This lever presses on the tread of a rollator's rear wheel when a wire is pulled. Datum: its pivot, a 4 mm steel pin standing upright in a plastic cover. Directions are along the rail (rearward, to the wheel) and outboard.

- Wire: 1.5 mm, parallel to the rail, 16.5 mm inboard of the pivot, pulled forward by about 9 mm. It is pinched in a barrel, 5 mm across and 14 long, that must swivel in the lever.
- Return spring: 8 mm outside, round the wire, pushing the lever rearward.
- Tyre: the tread's cross section is an arc of 22 mm radius, centred 34.5 mm rearward and 2 mm outboard of the pivot. At rest, stay 1.5 to 3 mm off it.
- The cover leaves 21 mm of height at the wire, narrowing to 20 at the tread's side of the lever.

The tread pushes back with up to about 150 N. Wet and gritty. 40,000 a year, the same piece for both sides.

Seen along its pin, the lever has one outline throughout, so it is a 6061-T6 extrusion, sawn to 19 mm, drilled and anodised. Being even, it serves the other side turned over.

The wire's eye is 17.2 mm from the pivot and stands 17 degrees rearward at rest. A 9 mm pull swings it about 30 degrees, to both sides of square, so the wire's lever arm stays within 5 percent.

The nose has a 4.5 mm radius and rests 2.0 mm off the tread. Where it touches, it presses 10 mm from the pivot and the wire pulls at 17 mm, so the tread's 150 N takes about 90 N in the wire. The 4.5 mm thick wire arm sees only about 20 MPa.

Pin and barrel have 0.2 mm of play in their eyes. A 5 mm cross hole lets the wire through; it is tilted 17 degrees, to line up in mid-swing, and clears the wire at both ends.

The part in CadQuery (millimetres):

```python
"""Brake shoe. The origin is where the rear wheel's axle crosses the middle of the rail; x runs rearward, y outboard, and the pivot stands at SHOE_PIVOT."""

from math import atan2, degrees, hypot
import cadquery as cq

WIRE_OUT = 17.5
SHOE_PIVOT, SHOE_EYE, SHOE_NOSE, SHOE_NOSE_R, SHOE_H, SHOE_T, SHOE_HOLE = (-117.5, 34), (-112.5, WIRE_OUT), (-110.5, 43.5), 4.5, 19, 4.5, 5
SHOE_BOSS, BARREL_D = 4.5, 5
SHOE_MID = degrees(atan2(SHOE_EYE[0] - SHOE_PIVOT[0], SHOE_PIVOT[1] - SHOE_EYE[1]))  # half way through its swing


def slot(a, b, width):
    dx, dy = b[0] - a[0], b[1] - a[1]
    return (
        cq.Workplane("XY")
        .center((a[0] + b[0]) / 2, (a[1] + b[1]) / 2)
        .slot2D(hypot(dx, dy) + width, width, degrees(atan2(dy, dx)))
        .extrude(SHOE_H / 2, both=True)
    )


def disc(centre, radius):
    return cq.Workplane("XY").center(*centre).circle(radius).extrude(SHOE_H / 2, both=True)


def shoe_body():
    """A rocker: the wire draws the inner arm forward, and the nose presses on the tread"""
    body = slot(SHOE_EYE, SHOE_PIVOT, SHOE_T).union(slot(SHOE_PIVOT, SHOE_NOSE, SHOE_T + 1.5))
    body = body.union(disc(SHOE_NOSE, SHOE_NOSE_R)).cut(disc(SHOE_NOSE, SHOE_NOSE_R - 3))
    for centre, pin in ((SHOE_PIVOT, 4), (SHOE_EYE, BARREL_D)):
        body = body.union(disc(centre, SHOE_BOSS)).cut(disc(centre, pin / 2 + 0.1))
    return body


wire_hole = (
    cq.Workplane("YZ")
    .circle(SHOE_HOLE / 2)
    .extrude(3 * SHOE_BOSS / 2, both=True)
    .rotate((0, 0, 0), (0, 0, 1), SHOE_MID)
    .translate((*SHOE_EYE, 0))
)

result = shoe_body().cut(wire_hole)
```
